Design the wall that closes the end of a carrier's welded frame; 240 are needed yearly. Heights are from the ground, x from the centreline.

- It stands against two side plates, outer faces at x = ±360, ending 170 to 510 up, and on a nose floor whose top is at 31.
- Webs at x = ±177, 215 to 267 up, push upward with about 1 kN each.
- Castor wheels, swivelling about x = ±255, 65 mm behind the wall, sweep a radius of 150 and rise to 162.
- A removable hood slides over it: inner faces at x = ±425, a thicker rim above 510, and a lid whose underside is at 575 and needs soft support.
- A 1.2 kg scanner's bracket takes two M6 screws at x = 342 and 390, height 378.
- An antenna (543) and a sounder (300) on M8 studs sit at x = 0. Four M16 cable glands are needed near the middle.

Everything here lies in one plane, so a flat 4 mm plate of S355, laser-cut and welded in, is enough.

The castors decide the lower half. At this wall their sweep reaches in to about x = 120, so only a leg 210 mm wide goes down to the nose floor. Beside it the plate starts at 170, 8 mm above the highest wheel.

From 316 upward, ears reach x = ±422.5. They guide the hood with 2.5 mm of play on each side. At 505 they step in by 20 mm, to clear the hood's thicker rim. The top edge is at 567, which leaves 8 mm under the lid for a clip-on rubber seal.

Two windows, 200 × 245, save weight. They start at 275, above the webs, so the webs are welded to whole plate. The 8 mm bracket holes take weld nuts, because nobody can hold a nut behind them later. The gland holes are 16.5 mm, at x = ±70, between the windows.

The part in CadQuery (millimetres):

```python
"""End plate. Closes the frame behind the scan slot; the castors swing under it. Its ears guide the hood, and its top carries the middle of the hood cap.

The plate is drawn lying flat: X runs across the carrier from the centreline, Y is the height from the ground.
The outer face, which takes the scanner's bracket, is z = 0; the weld nuts go on the inner face, z = 4."""

from math import asin, cos, degrees, dist, radians
import cadquery as cq

HALF_WIDTH = 427
CORNER, BOW = 80, 6000                  # radii in plan: corners, and the bow of each end
CORNER_X = HALF_WIDTH - CORNER
BOW_ANGLE = degrees(asin(CORNER_X / (BOW - CORNER)))
DIAGONAL = (90 - BOW_ANGLE) / 2         # the way a corner faces
CLEARANCE = 27
WALL_T = 2
CAP_LOW = 510
HOOD_PLAY = 2.5
STOP_Z = 457
SCANNER_OUT = 26
SCANNER_TOP = 326
SCANNER_X = CORNER_X + SCANNER_OUT * cos(radians(DIAGONAL))
FRAME_X = 360
PLATE_T = 4
FLOOR_Z = CLEARANCE + PLATE_T
END_TOP = 567
CASTOR_ARCH = (150, 170, 20)
END_WINDOWS = [(-300, 275, -100, 520), (100, 275, 300, 520)]
CASTOR_X = 255
BRACKET_SCREWS = (24, 36)
LEVEL_PLATE = (90, 6)
LEVEL_GAP = 10
BRACKET_Z = SCANNER_TOP + LEVEL_PLATE[1] + LEVEL_GAP
ANTENNA_Z = 543
SOUNDER_Z = 300
NOSE_RUN = (70, 1000)
SCANNER_PLUG_DROPS = (25, 68)
GLAND = (16, 8, 7)
CLEAR = {3: 3.4, 4: 4.5, 5: 5.5, 6: 6.6, 8: 9, 10: 11, 12: 13.5}
WELD_NUT = {6: (11, 5, 8), 8: (14, 6.5, 10.5), 10: (17, 8, 12.5)}       # DIN 929: across flats, height, hole


def mirrored(half):
    """A whole outline from its right half."""
    return half + [(-x, y) for x, y in reversed(half)]


def corners(*points):
    """Picks the upright edges at these points of the right half, and their mirror images."""
    return lambda e: any(dist((abs(e.Center().x), e.Center().y), p) < 1e-4 for p in points)


BRACKET_SCREW_AT = [(SCANNER_X + dx, BRACKET_Z + BRACKET_SCREWS[1]) for dx in (-BRACKET_SCREWS[0], BRACKET_SCREWS[0])]
GLAND_AT = [(-NOSE_RUN[0], STOP_Z), (NOSE_RUN[0], STOP_Z), *[(NOSE_RUN[0], SCANNER_TOP - drop) for drop in SCANNER_PLUG_DROPS]]

ear, under, shoulder = HALF_WIDTH - WALL_T - HOOD_PLAY, SCANNER_TOP - 10, CAP_LOW - 2 * HOOD_PLAY
leg = CASTOR_X - CASTOR_ARCH[0]
arch = [(leg, FLOOR_Z), (leg, CASTOR_ARCH[1]), (FRAME_X, CASTOR_ARCH[1])]

result = (
    cq.Workplane("XY")
    .polyline(mirrored([*arch, (FRAME_X, under), (ear, under), (ear, shoulder), (ear - 20, shoulder), (ear - 20, END_TOP)]))
    .close()
    .extrude(PLATE_T)
    .edges("|Z").filter(corners((leg, CASTOR_ARCH[1]))).fillet(CASTOR_ARCH[2])
    .edges("|Z").filter(corners((ear, under), (ear - 20, END_TOP))).fillet(10)
    .edges("|Z").filter(corners((ear, shoulder), (ear - 20, shoulder))).fillet(5)
)

for x0, y0, x1, y1 in END_WINDOWS:
    window = (
        cq.Workplane("XY", origin=(x0, y0, 0))
        .box(x1 - x0, y1 - y0, PLATE_T, centered=False)
        .edges("|Z").fillet(20)
    )
    result = result.cut(window)

holes = (
    cq.Workplane("XY")
    .pushPoints(BRACKET_SCREW_AT).circle(WELD_NUT[6][2] / 2).extrude(PLATE_T)
    .pushPoints([(0, ANTENNA_Z), (0, SOUNDER_Z)]).circle(CLEAR[8] / 2).extrude(PLATE_T)
    .pushPoints(GLAND_AT).circle((GLAND[0] + 0.5) / 2).extrude(PLATE_T)
)
result = result.cut(holes)
```
